A cabinet door has a window that must keep out grinding dust. The opening in the 2 mm steel door skin is 305 x 230 mm with 3 mm corners. Behind it goes a clear plastic pane, 335 x 260 x 4 mm with 8 mm corners, centred on the opening. You are designing what lies between pane and skin; 60 a year.

There are no screws through the pane, so your part also has to carry it: about 0.4 kg, plus the jolt of a slammed door. Between 5 and 40 °C the pane grows more than the steel, by up to 0.7 mm over its length. Up to 6 mm may be left between skin and pane. At least 290 x 215 mm must stay clear to look through.

The pane needs a continuous seal that also holds it, so this is a closed frame glued on both faces.

Outside it matches the pane, 335 x 260 mm with 8 mm corners, so the two line up by their edges when glued. Inside it is 293 x 218 mm. That makes a band 21 mm wide: 15 mm bonds to the steel, and a 6 mm lip shows inside the opening and widens the bond on the pane.

Thickness has to absorb the pane's growth. About 0.35 mm at each end, over 3 mm of rubber, is a shear of some 12%, which soft EPDM takes without tearing at the glue.

It is cut from plain sheet in one piece, so no corner joint can let dust through.

CAD program (CadQuery, mm):

```python
"""Window gasket."""

import cadquery as cq

WINDOW = (305, 230)
WINDOW_LAP = 15
GASKET_LIP = 6
GASKET_T = 3


def make_window_gasket():
    opening = (
        cq.Workplane("XY")
        .rect(WINDOW[0] - 2 * GASKET_LIP, WINDOW[1] - 2 * GASKET_LIP)
        .extrude(GASKET_T)
        .edges("|Z")
        .fillet(3)
    )
    return (
        cq.Workplane("XY")
        .rect(WINDOW[0] + 2 * WINDOW_LAP, WINDOW[1] + 2 * WINDOW_LAP)
        .extrude(GASKET_T)
        .edges("|Z")
        .fillet(8)
        .cut(opening)
    )


result = make_window_gasket()
```
